Technicians reach a drone's fuses and motor plugs through an opening in its belly. Design the cover.

- The opening is a hexagon, 190 mm across flats with 12 mm corner radii, in a flat 2 mm plate.
- Six M3 nuts are fixed in that plate on a 115 mm radius, in line with the hexagon's corners.
- Two payload rods, 12 mm in diameter, run below. Their axes are 77.5 mm either side of the middle and 20 mm under the plate. They stay on when the cover comes off.
- Outside the rods, 150 mm from the middle, panel sockets stick out under the plate: 12 mm on the drone's left, 6 mm on its right.
- It keeps out splashes and grit, and carries no load but its own weight.
- 50 a year.

The rods leave 14 mm under the plate, so the cover cannot drop straight out. It has to come down a little and slide sideways over a rod. That rules out a deep rim or a handle. A flat 2 mm sheet lowered by 10 mm still passes 2 mm above the rods. It goes out to the drone's right, 4 mm under the sockets there; on the left the socket is in its way.

The outline is a hexagon 214 mm across flats, which overlaps the opening by 12 mm on every side. That lap keeps splashes out without a folded edge. The corners have 12 mm radii.

Six 3.4 mm holes on the 115 mm radius match the nuts and leave 5 mm of metal to the rounded corners.

I cut it by laser from 7075 sheet, which stays flat between screws at this thickness. It needs no bending and no tool. Tumbling takes off the burr, since hands reach past it, and paint protects it.

The model, in CadQuery:

```python
"""Board hatch. A closed cover under the belly opening; unscrewed, it slides out over a rod toward -x, the drone's right.
z = 0 is its underside, and its top meets the plate at z = 2; the rods run along y."""

import math
import cadquery as cq

CLEAR = {2.2: 2.4, 2.5: 2.9, 3: 3.4, 4: 4.5, 5: 5.3, 6: 6.6, 8: 8.4}
PLATE_T = 2
HATCH_FLATS = 214
HATCH_SCREW_R = 115


def sin(a):
    return math.sin(math.radians(a))


def cos(a):
    return math.cos(math.radians(a))


def polar(r, a):
    return r * cos(a), r * sin(a)


def ring_of(r, count, start=0):
    return [polar(r, start + 360 * k / count) for k in range(count)]


HATCH_HOLES = ring_of(HATCH_SCREW_R, 6, 30)


def hexagon(flats, r):
    """Flats face +x and every 60 degrees from there; the corners lie between them, from 30 degrees."""
    corners = ring_of(flats / 2 / cos(30), 6, 30)
    return cq.Sketch().polygon([*corners, corners[0]]).vertices().fillet(r).reset()


hatch = (
    cq.Workplane("XY")
    .placeSketch(hexagon(HATCH_FLATS, 12))
    .extrude(PLATE_T)
    .faces(">Z")
    .workplane(origin=(0, 0, PLATE_T))
    .pushPoints(HATCH_HOLES)
    .hole(CLEAR[3])
)

result = hatch
```
